- Takes the drive from a pinion and passes it to a clutch pinion on its own axle, until a child holds the toy's legs; then it must let that pinion slip.
- Datum: the mid-plane, on the 2 mm steel axle; distances run left.
- Driving pinion: module 0.5, 10 teeth shifted +0.3, 13.0 away, from 0.9 to 5.2. A 21.7 mm wheel is fixed to it from 5.2 to 7.7. Ratio 4.2:1.
- Clutch pinion: face at 0.9 with six radial ridges, 0.9 high, crest 0.7, flanks 45 degrees, from radius 2.7 to 4.7.
- Crankshaft: 5.8 over its corners, 14.05 away. A hub on it ends at 1.2.
- Gearbox wall at 9.0 takes the thrust.
- 180 rpm; slips at about 0.027 N m with 5.2 N of spring force. Greased, 100,000 a year.

Slipping under a spring on a bare steel axle calls for acetal, which is tough and slides well. Injection moulding forms teeth, hub and clutch face in one piece.

The ratio gives 42 teeth, shifted in by 0.3 to suit the pinion, so the tip diameter is 21.7 mm. That passes the crankshaft's corners with 0.3 mm to spare. The teeth run from 1.9 to 4.4, between the crankshaft's hub and the neighbouring wheel.

A 10 mm disc carries the clutch face out to 0.9. Its six grooves fit the ridges with 0.04 mm of room. At a mean radius of 3.7 mm and a friction of 0.2, 5.2 x 1.2/0.8 x 3.7 = 29 N mm, close to the torque asked for.

The hub runs to 8.95, leaving 0.05 mm of end float at the wall. It is only 3.9 mm across at its end, because the neighbouring wheel's tips pass about 0.15 mm from it.

The part in build123d (millimetres):

```python
"""Clutch wheel. z runs left along the axle from the mid-plane."""

import math
from build123d import *

FORE = Vector(1, 0, 0)
UP = Vector(0, 0, 1)
SIDES = (1, -1)  # the two flanks of a tooth
DRAFT = 0.6
MODULE = 0.5
PRESSURE = math.radians(20)
SHIFT = 0.3
BACKLASH = 0.03
WHEEL = 42
GEAR_BORE = 2.1
END_FLOAT = 0.05
FACE_W = 2.5
CLUTCH_WHEEL_Y = 1.9
DOG_Y = 0.9
DOG_D = 10
DOG_ROOT = 2.7
DOGS = 6
DOG_H = 0.9
DOG_CREST = 0.7
BOX_IN = 9


def slope(degrees):
    return math.tan(math.radians(degrees))


def post(start, way, d, length, draft=DRAFT):
    """A round boss or hole, d across at its start, that widens by the draft along its way."""
    plane = Plane(start, z_dir=way)
    return Solid.make_cone(d / 2, d / 2 + length * slope(draft), length, plane) if draft else Solid.make_cylinder(d / 2, length, plane)


def pin(start, way, d, length):
    return post(start, way, d, length, 0)


def bore(mouth, way, depth, d, land=None):
    """A hole for an axle. With a land, only that much of its far end is straight, and the rest has draft."""
    drafted = 0 if land is None else depth - land
    wide = d + 2 * drafted * slope(DRAFT)
    corners = [(r, 0, z) for r, z in dict.fromkeys([(0, 0), (0, depth), (d / 2, depth), (d / 2, max(drafted, 0.3)), (wide / 2, 0.3), (wide / 2 + 0.3, 0)])]
    return Plane(mouth, z_dir=way) * Solid.revolve(Face(Wire.make_polygon(corners)), 360, Axis.Z)


def tooth_angle(count, shift, r):
    """Half the angle that an involute tooth takes up at the radius r."""
    pitch = MODULE * count / 2
    roll = math.acos(min(pitch * math.cos(PRESSURE) / r, 1))
    return (math.pi / 2 + 2 * shift * math.tan(PRESSURE)) / count - BACKLASH / 2 / pitch + math.tan(PRESSURE) - PRESSURE - math.tan(roll) + roll


def teeth(count, at, wheel_shift=-SHIFT):
    """The outline of a spur gear at that height. Pinions are shifted out and wheels in."""
    shift, pitch = SHIFT if count < WHEEL else wheel_shift, MODULE * count / 2
    root, tip = pitch - MODULE * (1.25 - shift), pitch + MODULE * (1 + shift)
    start, edges = max(root, pitch * math.cos(PRESSURE)), []

    def spot(k, flank, r):
        angle = 2 * math.pi * k / count + flank * tooth_angle(count, shift, r)
        return Vector(r * math.cos(angle), r * math.sin(angle), at)

    for k in range(count):
        edges += [Edge.make_three_point_arc(*(spot(k, flank, r) for r in (start, 0.6 * start + 0.4 * tip, tip))) for flank in SIDES]
        edges += [Edge.make_line(spot(k, -1, tip), spot(k, 1, tip)), Edge.make_line(spot(k, 1, root), spot(k + 1, -1, root))]
        edges += [Edge.make_line(spot(k, flank, root), spot(k, flank, start)) for flank in SIDES if start > root]
    return Face(Wire(edges))


def gear_bore(start, end):
    return bore((0, 0, start), UP, end - start, GEAR_BORE)


def dogs(grow, outer):
    """The radial ridges of the slip clutch, with flanks at 45 degrees."""
    top, foot = DOG_CREST / 2 + grow, DOG_CREST / 2 + grow + DOG_H
    section = Face(Wire.make_polygon([(DOG_ROOT - grow, y, DOG_Y + z) for y, z in ((-foot, 0), (foot, 0), (top, DOG_H + grow), (-top, DOG_H + grow))]))
    return [Solid.extrude(section, FORE * (outer - DOG_ROOT + grow)).rotate(Axis.Z, 360 / DOGS * k) for k in range(DOGS)]


with BuildPart() as wheel:
    extrude(teeth(WHEEL, CLUTCH_WHEEL_Y), amount=FACE_W, dir=UP)
    add([pin((0, 0, DOG_Y), UP, DOG_D, 2), post((0, 0, BOX_IN - END_FLOAT), -UP, 3.9, 5)])
    add([*dogs(0.04, DOG_D / 2 + 0.2), gear_bore(DOG_Y, BOX_IN)], mode=Mode.SUBTRACT)

result = wheel.part
```
